Two of these close round the joint between a sanitary valve's body and its bonnet. It is opened for every seal change.

Dimensions are from the joint's middle plane and the valve's axis.
- Both flanges are 93 mm across. Their backs start 3.5 mm above and below the plane, and slope away at 20° toward necks of 82 to 83 mm.
- The flanges must be drawn together until metal meets metal, and held against 6.2 kN.
- The outlet pipe passes 17.5 mm below the plane. The bonnet widens to 88 mm at 14 mm above.
- A fitter opens the joint with one hand tool.
- Daily washdown with cleaning agents.
- 2,000 halves a year, preferably all alike.

A curved, thin-walled shape with lugs, wanted 2,000 times in stainless steel, suits investment casting in 304. The wax is drawn along the screws, and only the holes are machined.

The groove has the flanges' 20° slopes. Its root is 95 mm across against the 93 mm rims, so the slopes bear and never the root. A 4 mm gap between the halves leaves room to tighten.

Each half has a 6.6 mm hole in one lug and an M6 thread in the other, so one casting serves both sides. The threaded lug has a boss that gives 9 mm of thread on a 3 mm web.

Without friction, 6.2 kN loads each screw with 6,200 × tan 20° / π = 720 N. Tightened to 2 N·m, a screw pulls about 1.7 kN. At a friction of 0.15 the pair then draws the flanges together with some 9.6 kN.

At 18 mm high, the clamp clears pipe and bonnet.

The part in FreeCAD (millimetres):

```python
"""Clamp half."""

import FreeCAD as App
import Part
from FreeCAD import Vector
from math import radians, tan

FERRULE_R, FERRULE_H, WEDGE = 46.5, 3.5, tan(radians(20))
CLAMP_R, CLAMP_H, CLAMP_LIP_R, CLAMP_ROOT_R, CLAMP_T, CLAMP_GAP = 50.5, 9, 42.5, 47.5, 2, 2
CLAMP_GROOVE = [(CLAMP_LIP_R, FERRULE_H + (FERRULE_R - CLAMP_LIP_R) * WEDGE), (CLAMP_ROOT_R, FERRULE_H - (CLAMP_ROOT_R - FERRULE_R) * WEDGE)]
CLAMP_STEP = 6.5
CLAMP_BACK = [(0, CLAMP_H), (CLAMP_LIP_R + CLAMP_T, CLAMP_H), (CLAMP_LIP_R + CLAMP_T, CLAMP_STEP), (CLAMP_R, 4.2)]
LUG_X, LUG_Y, LUG_END, LUG_WEB, LUG_NUT = 11.5, 57.5, 65, 3, 6
CLAMP_HOLE_D, CLAMP_TAP_D = 6.6, 6

X, Y, Z = Vector(1, 0, 0), Vector(0, 1, 0), Vector(0, 0, 1)


def turned(points):
    """The solid that an outline sweeps about Z."""
    # Drawn on the -X side, so that the seam falls in the half that is cut away
    outline = [Vector(-r, 0, z) for r, z in points]
    face = Part.Face(Part.makePolygon(outline + outline[:1]))
    return face.revolve(Vector(0, 0, 0), Z, 360)


def mirrored(half):
    """An outline's upper half, joined to its image below."""
    return [*half, *[(r, -z) for r, z in reversed(half)]]


def rims(solid, point):
    """The circles that an outline's point and its image below sweep."""
    r, z = point
    return [
        e
        for e in solid.Edges
        if isinstance(e.Curve, Part.Circle)
        and abs(e.Curve.Radius - r) < 0.01
        and abs(abs(e.Curve.Center.z) - z) < 0.01
    ]


def edges_along(solid, axis):
    """The straight edges parallel to an axis."""
    return [
        e
        for e in solid.Edges
        if isinstance(e.Curve, Part.Line) and abs(e.Curve.Direction.dot(axis)) > 0.999
    ]


def clamp_room():
    """What the clamp closes round: both flanges and their necks."""
    room = turned(mirrored([(0, 3 * CLAMP_H), (CLAMP_LIP_R, 3 * CLAMP_H), *CLAMP_GROOVE]))
    return room.makeFillet(0.5, rims(room, CLAMP_GROOVE[-1]))


def clamp_back():
    """The round back of the clamp, before it is hollowed."""
    back = turned(mirrored(CLAMP_BACK))
    back = back.makeFillet(2.5, rims(back, CLAMP_BACK[-1]))
    return back.makeFillet(1.2, rims(back, (CLAMP_LIP_R + CLAMP_T, CLAMP_STEP)))


def clamp_casting():
    lugs = Part.makeBox(
        LUG_X - CLAMP_GAP, 2 * LUG_END, 2 * CLAMP_H, Vector(CLAMP_GAP, -LUG_END, -CLAMP_H)
    )
    lugs = lugs.makeFillet(
        5, [e for e in edges_along(lugs, Z) if e.CenterOfMass.x < CLAMP_GAP + 0.01]
    )
    lugs = lugs.makeFillet(
        3, [e for e in edges_along(lugs, Y) if e.CenterOfMass.x > LUG_X - 0.01]
    )
    pocket_x, pocket_z = LUG_X - LUG_WEB, CLAMP_H - CLAMP_T - 0.5
    pocket = Part.makeBox(
        2 * pocket_x,
        LUG_END - CLAMP_R + 1,
        2 * pocket_z,
        Vector(-pocket_x, CLAMP_R, -pocket_z),
    )
    pocket = pocket.makeFillet(1, edges_along(pocket, Y))
    nut = Part.makeCylinder(6, LUG_NUT, Vector(LUG_X, -LUG_Y, 0), X)
    other_half = Part.makeBox(
        2 * CLAMP_R,
        2 * LUG_END,
        4 * CLAMP_H,
        Vector(CLAMP_GAP - 2 * CLAMP_R, -LUG_END, -2 * CLAMP_H),
    )
    return (
        lugs.cut(pocket)
        .cut(pocket.mirror(Vector(0, 0, 0), Y))
        .fuse(clamp_back())
        .fuse(nut)
        .cut(clamp_room())
        .cut(other_half)
    )


clamp_hole = Part.makeCylinder(
    CLAMP_HOLE_D / 2, LUG_WEB, Vector(LUG_X - LUG_WEB, LUG_Y, 0), X
)
clamp_tap = Part.makeCylinder(
    CLAMP_TAP_D / 2, LUG_WEB + LUG_NUT, Vector(LUG_X - LUG_WEB, -LUG_Y, 0), X
)

result = clamp_casting().cut(clamp_hole).cut(clamp_tap).removeSplitter()
Part.show(result)
```
